Where the right wing panel of a drone meets the fuselage, an end rib closes the panel and lines it up. The wing skins start 95 mm from the centre line, with a chord of 255 mm; the fuselage's curved side lies at about 89 mm. Measured aft of the leading edge and up from the chord line, a 22 mm joiner sleeve passes at 76 and 9 mm, a connector body of 41.3 x 10.7 mm sits at 124 and 9 mm, an M4 screw from the fuselage pulls the panel in at 160 and 8 mm, and a 6 mm alignment pin stands at 190 and 5.5 mm. Rotor thrust twists the panel with 25 N m. It's used outdoors, 150 a year.

The rib needs a curved inner face, a wing-shaped rim and four fittings at different places, all in one light piece. Sintered nylon (PA12) gives that without tooling; it is painted, as part of it shows.

The visible rim continues the wing's outer shape and is cut to the fuselage's side with 0.1 mm of room, so the gap at the root stays small. A skirt 8 mm deep slips inside the skins for the bond. Between them stands a 2 mm web, and the rest is hollow.

Bosses run 11 mm outboard of the skins' edge. The twist acts as a couple between sleeve and pin, 114 mm apart: 25 / 0.114 = 220 N. On a 6 mm pin held over 17 mm that is about 2 MPa on average, which is little for nylon.

The M4 thread is a metal insert set from outboard, so the screw pulls it against the nylon and not out of it.

The part in CadQuery (millimetres):

```python
"""Right root rib."""

import math
import cadquery as cq

BOND = 0.17  # epoxy line between a skin and what it is bonded to
HULL_STEP = 12
HULL_ROWS = [  # y, half width, back and belly from the seam, their fullness, and how far their sides lean in
    (0, 30, 30, 30, 2, 2, 1, 1), (27, 49, 43, 52, 2.2, 2.3, 2, 3), (62, 67, 55, 72, 2.8, 3.1, 4, 6),
    (112, 82, 65, 84, 3.5, 4.4, 5, 11), (182, 90, 71, 89, 4.4, 5.8, 5, 15), (262, 92, 73, 92, 5.2, 6.5, 5, 16),
    (352, 92, 70, 97, 6.5, 7, 6, 16), (442, 92, 64, 102, 8.5, 7, 8, 16), (517, 89, 58, 104, 10, 7, 11, 15),
    (567, 84, 53, 100, 10, 6.8, 12, 15), (652, 72, 47, 76, 10, 6.3, 13, 14), (752, 56, 41, 58, 10, 5.5, 13, 12),
    (886, 35, 31, 41, 8, 4.5, 14, 9), (945, 26, 25, 33, 5, 3.5, 10, 7), (1015, 17, 17, 24, 3, 2.6, 4, 4), (1090, 4, 5, 7, 2, 2, 1, 1)]
WING_AT, WING_SET = (0, 257, 35), -5.1  # in the fuselage's frame
HALF_SPAN, ROOT_X = 1150, 95
WING_ROOT, WING_TIP = (0, 255, 0.135), (37, 165, 0.118)  # leading edge, chord, thickness
CAMBER, CREST = 0.04, 0.4
WING_WALL = 1.0
SLEEVE_AT = (76, 9)
SLEEVE_D = 22
PLUG_AT, PLUG_FACE, LOCK_AT, PIN_AT, PIN_D = (124, 9), 91.7, (160, 8), (190, 5.5), 6
DSUB_FLANGE = (53, 12.5, 0.8)
DSUB_BODY = (41.3, 10.7, 5)
DSUB_TAILS = 11
ROOT_BOSS = 106
WING_IN_HULL = cq.Location(WING_AT, (1, 0, 0), WING_SET)


def across(d, yz, first, last):
    """A cylinder along the span."""
    return cq.Workplane("YZ", origin=(first, *yz)).circle(d / 2).extrude(last - first)


def connector_room(size, play, first, last):
    """The room for a connector's flange, body or shell, between two heights in the connector's frame."""
    return (
        cq.Workplane(ROOT_PLUG)
        .workplane(offset=first)
        .box(size[0] + 2 * play, size[1] + 2 * play, last - first, centered=(True, True, False))
    )


def faired(rows, at):
    """The row at a station, on curves that pass through the given rows and never overshoot them."""
    rates = [[(v - u) / (b[0] - a[0]) for u, v in zip(a, b)] for a, b in zip(rows, rows[1:])]
    slopes = [rates[0], *([2 * p * q / (p + q) if p * q > 0 else 0 for p, q in zip(a, b)] for a, b in zip(rates, rates[1:])), rates[-1]]
    k = min(max(sum(r[0] <= at for r in rows) - 1, 0), len(rows) - 2)
    h = rows[k + 1][0] - rows[k][0]
    t = (at - rows[k][0]) / h
    return [(1 + 2 * t) * (1 - t) ** 2 * a + t * (1 - t) ** 2 * h * p + t * t * (3 - 2 * t) * b + t * t * (t - 1) * h * q
            for a, b, p, q in zip(rows[k], rows[k + 1], slopes[k], slopes[k + 1])][1:]


def steps(first, last, count):
    return [first + (last - first) * k / count for k in range(count + 1)]


def closed_wire(points):
    """A curve through the points, closed by a straight line."""
    return cq.Wire.assembleEdges([
        cq.Edge.makeSpline(points, parameters=list(range(len(points)))),
        cq.Edge.makeLine(points[-1], points[0]),
    ])


def hull_point(y, angle, side, wall=0.0):
    """A point of the back (side 1) or belly (-1), wall inside the skin; angle runs from the left seam to the right."""
    def skin(y, angle):
        half, top, bottom, n_top, n_bottom, lean_top, lean_bottom = faired(HULL_ROWS, y)
        high, n, lean = (top, n_top, lean_top) if side > 0 else (-bottom, n_bottom, lean_bottom)
        c, s = math.cos(angle), math.sin(angle)
        reach = (abs(c) ** n + max(s, 0) ** n) ** (-1 / n)
        return cq.Vector((half - lean * reach * s) * reach * c, y, high * reach * s)
    along, round_ = skin(y + 1, angle) - skin(y - 1, angle), skin(y, angle + 0.002) - skin(y, angle - 0.002)
    inward = round_.cross(along).normalized() * side
    return skin(y, angle) + cq.Vector(inward.x, 0, inward.z) * (wall / (1 - inward.y ** 2))


def hull_arc(y, side, wall=0.0, past=0):
    return [hull_point(y, math.pi * k / 28, side, wall) for k in range(-past, 29 + past)]


def stations(first, last):
    return [k * HULL_STEP for k in range(int(first / HULL_STEP) - 2, int(last / HULL_STEP) + 4)]


def hull_half(side, wall, first, last, past=2):
    """Back or belly as a solid that runs on past the seam and past both ends."""
    return cq.Solid.makeLoft([closed_wire(hull_arc(y, side, wall, past)) for y in stations(first, last)])


def foil(u, side, chord, thick, camber=0.0, edge=1.2, wall=0.0):
    """A point (along, up) of a four-digit section, u from 0 at the nose to 1 at the trailing edge, wall inside the skin."""
    def skin(u):
        f = u * u
        half = 5 * thick * (0.2969 * u - 0.126 * f - 0.3516 * f ** 2 + 0.2843 * f ** 3 - 0.1036 * f ** 4)
        mean = camber * (1 - ((f - CREST) / (CREST if f < CREST else 1 - CREST)) ** 2)
        return cq.Vector(chord * f, chord * (mean + side * half) + side * edge / 2 * f, 0)
    heading = (skin(u + 1e-4) - skin(u - 1e-4)).normalized()
    point = skin(u) + cq.Vector(heading.y, -heading.x, 0) * (side * wall)
    return point.x, point.y


def wing_point(x, u, side, wall=0.0):
    root, tip = (cq.Vector(0, nose, 0) + cq.Vector(0, *foil(u, side, chord, thick, CAMBER, wall=wall)) for nose, chord, thick in (WING_ROOT, WING_TIP))
    return root + (tip - root) * ((x - ROOT_X) / (HALF_SPAN - ROOT_X)) + cq.Vector(x, 0, 0)


def wing_run(x, side, wall=0.0, end=1.0):
    return [wing_point(x, u, side, wall) for u in steps(0.0, end, 20)]


def wing_u(beyond):
    """Where along the section the test beyond(u) starts to hold."""
    low, high = 0.3, 1.0
    for _ in range(24):
        mid = (low + high) / 2
        low, high = (low, mid) if beyond(mid) else (mid, high)
    return low


def wing_section(x, wall=0.0, least=2.5):
    """The whole section; inside the skins it ends where its depth is the least."""
    end = wing_u(lambda u: wing_point(x, u, 1, wall).z - wing_point(x, u, -1, wall).z < least) if wall > 0 else 1
    return closed_wire(wing_run(x, 1, wall, end)[::-1] + wing_run(x, -1, wall, end)[1:])


def wing_body(first, last, wall=0.0, least=2.5):
    return cq.Solid.makeLoft([wing_section(x, wall, least) for x in (first, last)], True)


ROOT_PLUG = cq.Plane(origin=(PLUG_FACE, *PLUG_AT), xDir=(0, 1, 0), normal=(-1, 0, 0))  # in the wing's frame
ROOT_HOLES = [(SLEEVE_AT, SLEEVE_D + 0.5), (LOCK_AT, 5), (PIN_AT, PIN_D + 0.5)]
WING_LINING = WING_WALL + BOND


def make_left_root_rib():
    inner = ROOT_X - 15
    rib = (
        cq.Workplane(obj=wing_body(inner, ROOT_X))
        .union(wing_body(ROOT_X - 1, ROOT_X + 8, WING_LINING))
        .cut(wing_body(inner - 1, ROOT_X - 2.5, 1.8, 4))
        .cut(wing_body(ROOT_X - 0.5, ROOT_X + 9, WING_LINING + 1.4, 4))
    )
    for yz, d in ROOT_HOLES:
        rib = rib.union(across(d + 4.5, yz, inner, ROOT_BOSS))
    rib = (
        rib.union(connector_room(DSUB_BODY, 2, -DSUB_BODY[2], -DSUB_FLANGE[2] - 1))
        .cut(connector_room(DSUB_BODY, 0.15, -DSUB_TAILS, 0))
        .cut(hull_half(1, -0.1, WING_AT[1], WING_AT[1] + WING_ROOT[1]).moved(WING_IN_HULL.inverse))
    )
    for yz, d in ROOT_HOLES:
        if yz != LOCK_AT:
            rib = rib.cut(across(d - 0.3, yz, 70, 110))
    return rib.cut(across(4.5, LOCK_AT, 70, 110)).cut(across(5, LOCK_AT, ROOT_BOSS - 8, 110))  # M4 insert, set from outboard


left = make_left_root_rib()

result = left.mirror("YZ")
```
